First gear after the motor in a quiet bedroom drive: it meets a worm and passes the motion on to a spur gear. Heights are from the wheel's rear seat, along its axis.

The worm is brass, single start, right hand, module 0.6, 7 mm pitch diameter, its thread thinned by 0.1 mm for lash. Its axis crosses at height 10.5, 10.1 mm away, and the stage must give 22:1. The spur gear is steel, 30 teeth, module 0.5, 20°, shifted by -0.4, 11 mm away, at height 0 to 2.8. We want 14 teeth against it. Its own 4.2 mm radius pinion goes on up to 7.2. A fixed 2 mm pin carries our part, and a 4.8 mm boss round the pin begins at 9.35.

Speed is 400 rpm. The worm pushes with 7 N, 12 N at peak. Greased, -20 to 65 °C, 60,000 a year.

At 7 N the load is small enough for acetal, which runs quietly on brass and steel and turns on its pin without a bush. Wheel and pinion are one moulding, so there is no joint to slip. The pinion passes on about 13 N over 2.8 mm of width, some 27 MPa at the tooth root. At peak it is 45 MPa, which has to be tested at 65 °C.

The 22 teeth are straight, not curved round the worm, so the part leaves the mould without unscrewing. The cost is a small contact patch. It lies 3.5 × tan 4.9° / tan 20° = 0.8 mm off the middle, so a 4 mm face width keeps it well away from the ends. Wear there needs a life test.

Pinion, web and wheel grow in diameter one after the other, so both rows of teeth and the bore lie in one mould half. A recess in front leaves a rim and web of about 1.6 mm and makes room for the fixed boss.

The part in CadQuery (millimetres):

```python
"""Worm wheel. In one with the first pinion. Its teeth are straight, to leave the mould. The worm's flanks stand square to them 0.8 to either side
of the middle, and bear there, well inside the teeth's ends; this takes 0.07 of the worm's lash"""

import math
import cadquery as cq


def polar(r, degrees, start=(0, 0)):
    return start[0] + r * math.cos(math.radians(degrees)), start[1] + r * math.sin(math.radians(degrees))


DRAFT = 2
CHAMFER = 0.3
MODULE = 0.5
PRESSURE_ANGLE = 20
SHIFT = 0.4
LASH = 0.05
WHEEL_TEETH = 22
PINION_TEETH = 14
WORM_M = 0.6
LOWER_SEAT = 4.5
WHEEL_W, WHEEL_PINION_H, WHEEL_WEB, WHEEL_WEB_R, WHEEL_RIM_R = 4, 7.5, 1.6, 5.4, 4.2
PIN_BORE = 2.1
MOTOR_Z = 15


def tip_r(count, shift, module=MODULE):
    return module * (count / 2 + 1 + shift)


def teeth(count, shift, z=0, module=MODULE):
    """An involute gear's outline, with a tooth on +X."""
    pitch, angle = module * count / 2, math.radians(PRESSURE_ANGLE)
    base, root, tip = pitch * math.cos(angle), pitch + module * (shift - 1.25), tip_r(count, shift, module)
    involute = lambda r: math.tan(a := math.acos(min(base / r, 1))) - a
    thick = module * (math.pi / 2 + 2 * shift * math.tan(angle)) - LASH
    side = lambda r: math.degrees(thick / (2 * pitch) + involute(pitch) - involute(r))
    radii = [base + (tip - base) * f for f in (0, 0.15, 0.4, 0.7, 1)]
    step = 360 / count
    outline = cq.Workplane("XY", origin=(0, 0, z)).moveTo(*polar(root, -side(base)))
    for k in range(count):
        middle = 360 * k / count
        outline = (
            outline.lineTo(*polar(base, middle - side(base)))
            .spline([polar(r, middle - side(r)) for r in radii[1:]], includeCurrent=True)
            .threePointArc(polar(tip, middle), polar(tip, middle + side(tip)))
            .spline([polar(r, middle + side(r)) for r in radii[-2::-1]], includeCurrent=True)
            .lineTo(*polar(root, middle + side(base)))
            .threePointArc(polar(root, middle + step / 2), polar(root, middle + step - side(base)))
        )
    return outline.close()


middle = MOTOR_Z - LOWER_SEAT
floor = WHEEL_PINION_H + WHEEL_WEB
recess = middle + WHEEL_W / 2 - floor

wheel = teeth(WHEEL_TEETH, 0, middle, WORM_M).extrude(WHEEL_W / 2, both=True)
pinion = teeth(PINION_TEETH, SHIFT).extrude(WHEEL_PINION_H)
web = cq.Solid.makeCone(WHEEL_WEB_R - CHAMFER, WHEEL_WEB_R, WHEEL_WEB, cq.Vector(0, 0, WHEEL_PINION_H))
rim = cq.Solid.makeCone(
    WHEEL_RIM_R - recess * math.tan(math.radians(DRAFT)), WHEEL_RIM_R, recess, cq.Vector(0, 0, floor)
)

result = (
    wheel.union(pinion)
    .union(cq.Workplane(obj=web))
    .cut(cq.Workplane(obj=rim))
    .cut(cq.Workplane("XY").circle(PIN_BORE / 2).extrude(middle))
    .cut(cq.Workplane(obj=cq.Solid.makeCone(PIN_BORE / 2 + CHAMFER, PIN_BORE / 2, CHAMFER)))
)
```
